One of two side plates that hold and guard an FPV camera in a quadcopter's nose; 6,000 a year. Datum: camera pivot, x aft, z up, mm.
- Stands between two decks: lower deck's top face at z -13, 3 thick; upper deck's underside at z 12, 2 thick.
- Each deck has a round-ended slot, 9.8 × 2.8, centred at x 17.5.
- A soft insert carries the camera screw. Its five-sided boss fits an opening with corners (-6, 5.5), (-6, -6.5), (-2.5, -6.5), (4.5, 0), (-1, 5.5), rounded at 2.
- Sideways there is room from 11.2 to 14 off the middle line.
- The lens, 14 across, reaches 10 ahead of the pivot when level and 12 when tilted up. It must not strike a wall first.

In a crash this plate meets the wall before the glass, and only 2.8 mm of width is free. I mill it from 2.5 mm of 7075-T6 and anodise it.

The body is 25 mm high, so its front shoulders stand on both decks. An 8 mm tab at each end enters the slots: 2.8 mm deep below and flush with the upper deck's top. Round reliefs of 1.1 mm radius beside the tabs let the shoulders seat despite the cutter's radius. Behind the tabs nothing bears: there the reliefs run into the rounded corners and leave a point 0.17 mm short of each deck.

The nose runs about 14 mm ahead of the pivot, so a flat wall meets it 2 mm before the lens. It slopes back above, where its edge leads the fully tilted lens by only 0.9 mm: at 35° the lens reaches 11.9 ahead at z 0.5, and the edge there is 12.8 ahead. It leads the level lens by less still, 0.5 mm: the top of the lens's bevelled rim is 10 ahead at z 6.4, and the edge there is 10.5 ahead.

The insert's opening follows the given outline. Behind it a 10 × 13 mm window saves mass. There is also a 6 × 2.2 mm slit near the nose.

CAD program (build123d, mm):

```python
"""Camera cheek. Drawn flat: x runs aft and y is the aircraft's z, from the ground under the aircraft's middle; the camera pivot is at (-108.5, 31)."""

from build123d import *

BUMPER_H = 5
CLAMP_T = 3
ARM_T = 7
DECK_T = 3
BAY = 25
TOP_T = 2
CLAMP_Z = BUMPER_H
ARM_Z = CLAMP_Z + CLAMP_T
DECK_Z = ARM_Z + ARM_T
BAY_Z = DECK_Z + DECK_T
TOP_Z = BAY_Z + BAY
ROOF_Z = TOP_Z + TOP_T
PIVOT_X = -108.5
PIVOT_Z = 31
CHEEK_T = 2.5
TAB_X = -91
TAB_L = 8
CHEEK_OUTLINE = [(-84, BAY_Z), (-84, TOP_Z), (-111, TOP_Z), (-118, 40), (-123, 27), (-112.5, BAY_Z)]
CHEEK_SLIT = (-118.3, 29.5, 6, 2.2, 72)  # x, z, length, width, angle
CHEEK_WINDOW = [(-99, 24), (-89, 24), (-89, 37), (-99, 37)]
INSERT_OUTLINE = [(-6, 5.5), (-6, -6.5), (-2.5, -6.5), (4.5, 0), (-1, 5.5)]  # about the pivot


def outline(points, radius=0.0):
    """A polygon, with its corners rounded."""
    with BuildSketch(mode=Mode.PRIVATE) as sketch:
        area = sum(a[0] * b[1] - a[1] * b[0] for a, b in zip(points, [*points[1:], points[0]]))
        Polygon(*(points if area > 0 else points[::-1]), align=None)
        if radius:
            fillet(sketch.vertices(), radius)
    return sketch.sketch


with BuildPart() as cheek:
    with BuildSketch():
        add(outline(CHEEK_OUTLINE, 1.5))
        with Locations((TAB_X, (DECK_Z + 0.2 + ROOF_Z) / 2)):
            Rectangle(TAB_L, ROOF_Z - DECK_Z - 0.2)
        with Locations(*((TAB_X + side * (TAB_L / 2 + 1.1), z) for side in (-1, 1) for z in (BAY_Z, TOP_Z))):
            Circle(1.1, mode=Mode.SUBTRACT)  # reliefs, so that the shoulders seat
        with Locations((PIVOT_X, PIVOT_Z)):
            add(outline(INSERT_OUTLINE, 2), mode=Mode.SUBTRACT)
        add(outline(CHEEK_WINDOW, 2), mode=Mode.SUBTRACT)
        x, z, length, width, angle = CHEEK_SLIT
        with Locations((x, z)):
            SlotOverall(length, width, rotation=angle, mode=Mode.SUBTRACT)
    extrude(amount=CHEEK_T)

result = cheek.part
```
